- Cools an 11 kW motor built round an upright grinding spindle; it turns with the spindle at 1,200 rpm.
- Heights count from the rotor's upper face.
- Spindle: 62 mm seat with an 18 mm key (hub slot 4.4 deep). A locknut bearing at 140 mm clamps fan and rotor together.
- Air arrives from below through a 180 mm hole in a baffle whose top is at 86 mm. It leaves through six 50 mm holes on a 212 mm circle in the cap above.
- Room: a 302 mm bore; the cap starts at 161 mm. Below the baffle, the rotor's end ring leaves 150 mm clear and the winding 203 mm.
- The motor's 12 mm cable comes in through the bore's wall at 115 mm and goes down through a slot in the baffle, which starts 121 mm from the axis. At 98 mm the cable's middle is 137 mm from the axis.
- Heat to carry off: about 1.5 kW. Air up to 60 °C, with some grinding mist.
- Low vibration matters, since the spindle grinds to microns.
- 60 a year.

The fan has to be light, balanced and long enough to pass the clamping force to the rotor. One sand casting in A356 does all three; a die wouldn't pay at 60 a year.

The hub is 140 mm long, from rotor to locknut, and 82 mm across at its foot, so it passes through end ring and winding.

At the top sits a disc of 270 mm with ten straight radial blades below it. They start at 66 mm radius, inside the eye's 90, and end at 120, where they move at 15.1 m/s. They are 41 mm deep and run 5 mm above the baffle, which limits the air leaking back.

Blades that end at 131 mm clear the motor's cable by 1 mm at most, and could cut into it. Ending them at 120 leaves about 10 mm, and the end of the baffle's slot keeps the cable out of their reach. It costs about a sixth of the pressure, which goes with the square of their speed.

The disc leaves 16 mm to the bore. That ring has 144 cm², more than the 118 of the six outlets, so it doesn't throttle them.

Hub and blades narrow downward, so that the pattern draws upward out of the sand. The hub is faced, bored, broached and ground, and the fan is then balanced. Airflow is still to be tested.

CAD program (build123d, mm):

```python
"""Fan."""

import functools
from build123d import *

DRAFT = 1.5
LEAD_IN = 0.5
STACK_Z = 1370
STACK_H = 180
ROTOR_SEAT = 62
FAN_TOP = 1690
UP = (0, 0, 1)
RIGHT = (1, 0, 0)
BACK = (0, 1, 0)
CUT = Mode.SUBTRACT
KEYS = {6: (6, 3.5, 2.8), 8: (7, 4, 3.3), 10: (8, 5, 3.3), 12: (8, 5, 3.3), 18: (11, 7, 4.4)}  # DIN 6885 by width: height, depth in shaft, in hub


def outline(points):
    """A face through (u, v) or (u, v, corner radius)."""
    with BuildSketch() as sketch:
        with BuildLine():
            Polyline(*[p[:2] for p in points], close=True)
        make_face()
        for u, v, r in (p for p in points if len(p) == 3 and p[2]):
            fillet(sketch.vertices().sort_by_distance((u, v, 0))[0], r)
    return sketch.sketch


def rect(u0, u1, v0, v1, r=0):
    return [(u0, v0, r), (u1, v0, r), (u1, v1, r), (u0, v1, r)]


def prism(axis, start, end, shape, mode=Mode.ADD, draft=0):
    """Extrudes an outline along an axis: it is drawn in y, z for x; in x, z for y; in x, y for z. With draft it narrows toward the end."""
    plane, way = {"x": (Plane.YZ.offset(start), RIGHT), "y": (Plane.XZ.offset(-start), BACK), "z": (Plane.XY.offset(start), UP)}[axis]
    sketch = plane * (outline(shape) if isinstance(shape, list) else shape)
    if draft and sketch.face().normal_at().dot(Vector(way)) * (end - start) < 0:
        sketch = -sketch.face()
    extrude(sketch, end - start, dir=way, taper=draft, mode=mode)


def block(x0, x1, y0, y1, z0, z1, mode=Mode.ADD):
    with Locations(((x0 + x1) / 2, (y0 + y1) / 2, (z0 + z1) / 2)):
        Box(abs(x1 - x0), abs(y1 - y0), abs(z1 - z0), mode=mode)


def turned(profile, mode=Mode.ADD):
    """Revolves (r, z) about z."""
    revolve(Plane.XZ * outline(profile), Axis.Z, mode=mode)


def led_bore(d, z0, z1, ends=(1, 1)):
    """A bore about z, with a lead-in at the ends that are open."""
    r, (low, high) = d / 2, (LEAD_IN * end for end in ends)
    turned(list(dict.fromkeys([(0, z0), (r + low, z0), (r, z0 + low), (r, z1 - high), (r + high, z1), (0, z1)])), CUT)


def keyed_bore(d, width, z0, z1):
    led_bore(d, z0, z1)
    block(0, d / 2 + KEYS[width][2], -width / 2, width / 2, z0, z1, CUT)


@functools.cache
def fan_casting():
    top = FAN_TOP - STACK_Z - STACK_H
    with BuildPart() as fan:
        turned([(0, 0), (41, 0), (44, top - 8, 10), (134.8, top - 8), (135, top), (0, top)])
        for k in range(10):
            prism("z", top - 8, top - 49, Rot(0, 0, 36 * k) * outline(rect(66, 120, -4, 4, 2)), draft=DRAFT)  # ends clear of the motor's cable
        fillet([edge for wire in fan.faces().filter_by(Plane.XY).sort_by(Axis.Z)[-2].inner_wires() for edge in wire.edges()], 3)
    return fan.part


with BuildPart() as fan:
    add(fan_casting())
    keyed_bore(ROTOR_SEAT, 18, 0, FAN_TOP - STACK_Z - STACK_H)

result = fan.part
```
